- Ends the wire rope that links a mini stepper's pedals, and swivels on a bolt at the pedal arm.
- Datum: the bolt's axis.
- The bearing is a bought liner, 10 mm bore and 12 mm outside, with a flange 18 mm across and 1 mm thick.
- Along the bolt there are 7.3 mm for this part and the liner's flange together.
- The rope is 5 mm across its bare wires. It leaves 10° off square to the bolt, and reaches a pulley about 125 mm away.
- Pull: 1,700 N, with no yield at 1.5 times that. The arm swings through 20°.
- It must hold the rope for two million steps.
- 200,000 a year.

The rope leaves aslant, but the bearing must sit square on its bolt. So the eye's flats and its 12 mm hole are tilted 10° to the shank, and the liner isn't edge-loaded.

The lug is 6 mm thick. With the 1 mm flange it leaves 0.3 mm of play along the bolt. Beside the hole the section is (21.2 − 12) × 6 = 55 mm², so the mean stress is 31 MPa. The liner sees 1,700 / (10 × 6) = 28 MPa.

It is forged in S235, soft enough to swage. The rope goes 31 mm deep into a 5.2 mm bore in the 10 mm barrel, which is then pressed to a hexagon 9 mm across flats over 26 mm. The last 3 mm at the mouth stay round. A 15 mm neck radius joins lug and barrel. Zinc plating protects it.

CAD program (OpenSCAD, mm):

```openscad
// Rope eye. Its barrel is swaged to a hexagon on the bare wires.

$fn = 96;
eps = 0.01;

ROPE_SLANT = 10;
LINER_BORE = 10;
LINER_T = 1;

LUG_D = 22;
LUG_T = 6;
LUG_HOLE = LINER_BORE + 2 * LINER_T;
LUG_L = 48;
LUG_NECK_R = 15;

BARREL_D = 10;
BARREL_BORE = 5.2;
BARREL_DEPTH = 31;
SWAGE_FLATS = 9;
SWAGE_BORE = 4.1;
SWAGE_L = 26;
SWAGE_LIP = 3;

// Points of an arc about c from angle a to angle b, without its first point
function arc(c, r, a, b) =
    let (n = ceil(abs(b - a) / 360 * $fn))
    [for (i = [1:n]) let (t = a + (b - a) * i / n) c + r * [cos(t), sin(t)]];

// A flattened ball with a shank along z. The flats lie aslant, square to the
// bolt, while the shank points from their middle to the pulley.
module rope_eye_forging() {
    r = BARREL_D / 2;
    face = sqrt(pow(LUG_D, 2) - pow(LUG_T, 2)) / 2;
    // The neck's arc touches the ball and the shank
    neck_x = r + LUG_NECK_R;
    reach = LUG_D / 2 + LUG_NECK_R;
    neck_z = sqrt(pow(reach, 2) - pow(neck_x, 2));
    ball = atan2(neck_z, neck_x);
    // The shank's end is a shallow cone with its rim rounded to radius 1
    tip = atan2(0.6, r);
    rim_z = LUG_L - 0.6 - tan((90 - tip) / 2);

    difference() {
        rotate_extrude()
            polygon(concat(
                [[0, -LUG_D / 2]],
                arc([0, 0], LUG_D / 2, -90, ball),
                arc([neck_x, neck_z], LUG_NECK_R, 180 + ball, 180),
                [[r, rim_z]],
                arc([r - 1, rim_z], 1, 0, 90 - tip),
                [[0, LUG_L]]
            ));
        for (side = [-1, 1])
            rotate([0, side * 90 - ROPE_SLANT, 0])
                translate([0, 0, LUG_T / 2])
                    cutter(face);
    }
}

// A 45 degree cone with its lower edge rounded to radius 3
module cutter(face) {
    flat_r = face + 1.5 - 3 * tan(22.5);
    rotate_extrude()
        polygon(concat(
            [[0, 0], [flat_r, 0]],
            arc([flat_r, 3], 3, -90, -45),
            [[2 * face + 1.5, face], [0, face]]
        ));
}

swaged = true;

module bolt_hole() {
    rotate([0, 90 - ROPE_SLANT, 0])
        cylinder(d = LUG_HOLE, h = LUG_D, center = true);
}

r = BARREL_BORE / 2;
floor_z = LUG_L - BARREL_DEPTH;

module bore() {
    rotate_extrude()
        polygon([[0, floor_z - 1.5], [r, floor_z], [r, LUG_L + eps], [0, LUG_L + eps]]);
}

module die() {
    difference() {
        cylinder(r = BARREL_D, h = SWAGE_L);
        translate([0, 0, -eps])
            cylinder(d = SWAGE_FLATS / cos(30), h = SWAGE_L + 2 * eps, $fn = 6);
    }
}

module lining() {
    difference() {
        cylinder(r = r + 0.5, h = SWAGE_L);
        translate([0, 0, -eps])
            cylinder(d = SWAGE_BORE, h = SWAGE_L + 2 * eps);
    }
}

module swage() {
    translate([0, 0, LUG_L - SWAGE_LIP - SWAGE_L])
        children();
}

difference() {
    rope_eye_forging();
    bolt_hole();
    bore();
    if (swaged) swage() die();
}
if (swaged) swage() lining();
```
